Please design the body of a robot vacuum's dust bin: at least 200 ml ahead of the filter, lifted out by its lid, 60,000 a year.

Datum: robot centre, floor, front −y. It stands at z=52 in a cradle that is x=−74 to 48, y=−44 to 34 inside; ribs in it leave x=−70.5 to 45, y=−40.5 to 31 at the foot, and slope out to the walls from z=66 to 80. Dirt enters from below at x=−44 to 14, y=−29 to −16; a rubber lip seals round that. The fan's foam ring, 28 bore, 39 outside, meets the +x side, x=45, at y=2, z=72. The dock empties the bin through a duct, 31 bore, end y=34.1, axis x=−46, z=73. A silicone flap 37 across, with a tongue 25 across in its middle, hangs on your rear wall, y=31, by three 3.2 pegs on a 16 mm radius, one of them straight up.

Filter: 10.4 × 67 × 39.6 high, with 4 mm foam on its fan side. The lid plugs in 5, has 2 mm foam at z=98 to 100, and front and rear a clip 20 wide, centred on x=−13, with a window 10.2 wide from z=86. Its grip recess hangs to z=83.2 over x=−42 to 16, y=−14 to 24; round that the lid is hollow up to z=100. An optical sensor checks bin and filter through the front wall at x=33.

The sensor has to see the filter, so I mould the bin in clear ABS, with 1.8 walls. It is 116 × 72 at the rim, 46.5 high, and tapers downward, which suits both the mould and dropping it into the cradle. The rim at z=98.5 squeezes the lid's foam by a quarter.

Dirt would fall back through a plain hole in the floor. The inlet therefore continues as a chimney to z=81, 27 above the floor inside. About 240 ml remains ahead of the filter: the lid's grip takes 21 of the bin's 238, and the lid's hollow adds 27.

Two short ribs hold the filter 3.0 from the wall at the outlet's height, where their own draft lets it lean back by 0.2; this squeezes its 4 mm foam by 25 %. The fan outlet is 28 across. The emptying port is 22, smaller than the flap's tongue, so the fan draws the flap shut on the wall. Two ramped catches at z=86 take the lid's clips and carry the bin. Ports and catches need slides; the sprue is in the floor.

CAD program (build123d, mm):

```python
"""Dust bin."""

import math
from build123d import *

DRAFT = 0.6  # upright walls lean by this much
THROAT_X = (-44, 14)
THROAT_Y = (-29, -16)
BIN_X = (-71, 45)
BIN_Y = (-41, 31)
BIN_Z = (52, 98.5)
FAN_AT = (49.5, 2, 72)
DUCT_X = -46
DUCT_Z = 73
ADD = Mode.ADD
CUT = Mode.SUBTRACT
ASIDE = Mode.PRIVATE
BOTTOM = (Align.CENTER, Align.CENTER, Align.MIN)
PLANES = {"x": Plane.YZ, "y": Plane.ZX, "z": Plane.XY}


def about(centre, half):
    return centre - half, centre + half


def grown(span, by):
    return span[0] - by, span[1] + by


def lean(height, draft=DRAFT):
    """What a drafted wall loses over that height."""
    return abs(height) * math.tan(math.radians(draft))


def outline(u, v, r, level=0, inset=0, plane=Plane.XY):
    """A rectangle over the spans u and v; r is one corner radius, or four, anticlockwise from the lowest u and v."""
    width, depth = u[1] - u[0] - 2 * inset, v[1] - v[0] - 2 * inset
    with BuildSketch(plane.offset(level)) as sketch:
        with Locations((sum(u) / 2, sum(v) / 2)):
            if isinstance(r, tuple) or not r:
                Rectangle(width, depth)
            else:
                RectangleRounded(width, depth, max(r - inset, 0.1))
        for corner, radius in zip(((u[0], v[0]), (u[1], v[0]), (u[1], v[1]), (u[0], v[1])), r if isinstance(r, tuple) else ()):
            if radius:
                fillet(sketch.vertices().sort_by_distance((*corner, 0))[0], radius - inset)
    return sketch.sketch


def block(x, y, z, r=0, draft=DRAFT, mode=ADD, along="z", copies=((0, 0, 0),)):
    """A pad or pocket. Along its axis it runs from the first value to the second, and narrows that way by the draft."""
    u, v, (start, end) = {"x": (y, z, x), "y": (z, x, y), "z": (x, y, z)}[along]
    ends = [outline(sorted(u), sorted(v), r, level, inset, PLANES[along]) for level, inset in ((start, 0), (end, lean(end - start, draft)))]
    solid = loft(ends, ruled=True, mode=ASIDE)
    return add([solid.moved(Location(shift)) for shift in copies], mode=mode)


def pins(places, d, span, draft=DRAFT, mode=ADD, along="z"):
    """Round posts or holes, d across at the first value of span and narrowing toward the second. Places leave out the axis's own coordinate."""
    radii = [d / 2, d / 2 - lean(span[1] - span[0], draft)][:: 1 if span[1] > span[0] else -1]
    with Locations(*[PLANES[along].location * Pos(*(place[::-1] if along == "y" else place), min(span)) for place in places]):
        height = abs(span[1] - span[0])
        return Cone(*radii, height, align=BOTTOM, mode=mode) if draft else Cylinder(d / 2, height, align=BOTTOM, mode=mode)


def rods(places, d, span, **more):
    """Pins without draft."""
    return pins(places, d, span, draft=0, **more)


def ahead(x, y, angle, distance):
    return x + distance * math.cos(math.radians(angle)), y + distance * math.sin(math.radians(angle))


FLAP_D, FLAP_PEGS, THROAT_TOP, PLUG_Z = 25, [ahead(0, 0, 120 * k, 16) for k in range(3)], 81, BIN_Z[1] - 5
FILTER_X = (BIN_X[1] - 15.3, BIN_X[1] - 4.9)
BIN_MID = sum(BIN_X) / 2
BIN_CATCH_Z = 86


def bin_ports(reach=2):
    """The air outlet toward the fan, and the emptying port with the holes for its flap's pegs."""
    with BuildPart() as outlet:
        rods([FAN_AT[1:]], 28, (BIN_X[1] - 3, BIN_X[1] + reach), along="x")
    with BuildPart() as port:
        rods([(DUCT_X, DUCT_Z)], FLAP_D - 3, (BIN_Y[1] - 3, BIN_Y[1] + reach), along="y")
        rods([(DUCT_X + aside, DUCT_Z + up) for up, aside in FLAP_PEGS], 2.8, (BIN_Y[1] - 3, BIN_Y[1] + reach), along="y")
    return outlet.part, port.part


floor = BIN_Z[0] + 1.8
with BuildPart() as part:
    block(BIN_X, BIN_Y, BIN_Z[::-1], 6)
    chamfer(part.faces().sort_by(Axis.Z)[0].edges(), 1.6)
    with BuildSketch(Plane.YZ.offset(BIN_MID)):  # the lid's two ramped catches
        for y, out in zip(BIN_Y, (-1, 1)):
            Polygon(*[(y + out * far, BIN_CATCH_Z + up) for far, up in ((-1, 0), (2.1, 0), (2.1, 0.6), (-1, 5))][::out], align=None)
    extrude(amount=5, both=True)
    block(grown(BIN_X, -1.8), grown(BIN_Y, -1.8), (BIN_Z[1], floor), 4.2, mode=CUT)
    block(grown(THROAT_X, 1.8), grown(THROAT_Y, 1.8), (floor, THROAT_TOP), 3)
    block(THROAT_X, THROAT_Y, (BIN_Z[0], THROAT_TOP), 1.2, mode=CUT)
    block((FILTER_X[0] - 2, FILTER_X[0]), about(0, 3.5), (floor, PLUG_Z - 1), copies=[(0, BIN_Y[0] + 4.5, 0), (0, BIN_Y[1] - 4.5, 0)])
    add(bin_ports(), mode=CUT)

result = part.part
```
